- Sits between ball and spring in a jack's overload valve, which opens at 335 bar.
- Datum: centre of the seated ball, 4 mm in diameter, on a 2.5 mm seat.
- Spring: 8.5 mm outside, 5.3 inside, 12.5 long when fitted. It pushes with 164 N, and 50 N more for each millimetre.
- The spring's other end rests on the flat end of a setting screw, 16.1 mm from the ball's centre.
- The ball must stay central and lift 1 mm at most.
- The chamber is 11 mm wide. Released oil has to pass from the ball to an outlet beside the spring.
- Works in clean hydraulic oil; 1,500 a year.

A 4 mm ball cannot carry an 8.5 mm spring, so a small flanged pin goes between them. It is turned from C45 bar and left bare, as it lives in oil.

The flange is 9.4 mm across and 2.5 thick. It covers the spring's end and leaves a ring of 0.8 mm to the chamber's wall. That ring has about 26 mm² against the seat's 4.9, so it does not choke the flow. A conical dimple, 1.2 mm deep and as wide as the ball, centres it; an ordinary drill point gives the shape.

The pin is 4.9 mm thick and guides the spring from inside. It also limits the lift: the piece is 14 mm long in all, which leaves 1 mm to the screw's end. At that point the spring pushes with about 214 N and is not yet solid. Chamfers at both ends help it into the spring and chamber.

CAD program (CadQuery, mm):

```python
"""Ball holder. z = 0 is the flange's dimpled face and z points to the setting screw; the ball's centre is at z = -1.13."""

from math import radians, tan
import cadquery as cq

POINT = tan(radians(31))  # height of a drill's point over its radius
OVERLOAD_SPRING = dict(wire=1.6, outer=8.5, active_coils=4, free_length=15.75, fitted_length=12.5)  # 165 N on the ball; its screw sets it
OVERLOAD_LIFT = 1
HOLDER_D = 9.4
HOLDER_T = 2.5
DIMPLE = 1.2

holder = (
    cq.Workplane("XY")
    .circle(HOLDER_D / 2)
    .extrude(HOLDER_T)
    .faces("<Z")
    .edges()
    .chamfer(0.3)
    .faces(">Z")
    .workplane()
    .circle(4.9 / 2)
    .extrude(OVERLOAD_SPRING["fitted_length"] - OVERLOAD_LIFT)
    .faces(">Z")
    .edges()
    .chamfer(0.4)
)

dimple = cq.Workplane(obj=cq.Solid.makeCone(DIMPLE / POINT, 0, DIMPLE))

result = holder.cut(dimple)
```
